- A thin steel rail hangs on the front of a grinder's table and carries two adjustable switch dogs. This part holds the rail's upper edge flat against the table along its whole length.
- Datum: the rail's upper edge and its middle, in mm.
- Rail: sheet 2 thick, 1760 long and 108 high, with clearance holes for M6.
- Table: a flat iron seat behind the rail, 24 high. It has nine M6 threads, 11 below the datum, at a pitch of 207 from the middle outward.
- Above, the table overhangs, 1 over the datum.
- The dogs' knobs slide along the rail's front. They reach up to 51 below the datum, and fingers must get round them.
- Load: rail and dogs weigh about 35 N, and the table reverses every few seconds.
- Coolant drips past it.
- 60 a year.

Nine screws alone would press the 2 mm rail only under their heads, and it could bow away from the table in the 207 mm between them. A stiffer strip in front spreads the clamping.

It is flat mild steel, 4 thick. Stiffness grows with the cube of the thickness, so it resists bowing 2³ = 8 times as well as a band of the rail's own sheet. The weight of 35 N hardly counts: it is 4 N for each screw.

The strip is as long as the rail, 1760. It is 22 high and starts flush with the rail's edge, so it stays on the 24 mm seat and clamps against solid iron. Its lower edge ends 29 above the knobs, which leaves room for fingers.

The nine holes of 6.6 lie at mid-height, so the screws press both edges alike. The laser cuts outline and holes in one go, which keeps the pitch true over 1656 mm. Powder coating protects it from the coolant.

The part in CadQuery (millimetres):

```python
"""Rail strip, in the table's coordinates: the brief's datum, the middle of the rail's upper edge, lies at x = 0, z = 870.
Z is up, the table's seat is at y = -365, and the strip's front faces -Y."""

import cadquery as cq

CLEARANCE = 6.6  # M6
GRIP = 6
TABLE_SIDE = 880
RAIL_Y = -365
RAIL_TOP = 870
SHEET = 2

strip = (
    cq.Workplane("XZ", origin=(0, RAIL_Y - SHEET, RAIL_TOP - 11))
    .rect(2 * TABLE_SIDE, 22)
    .pushPoints([(207 * k, 0) for k in range(-4, 5)])
    .circle(CLEARANCE / 2)
    .extrude(GRIP - SHEET)
)

result = strip
```
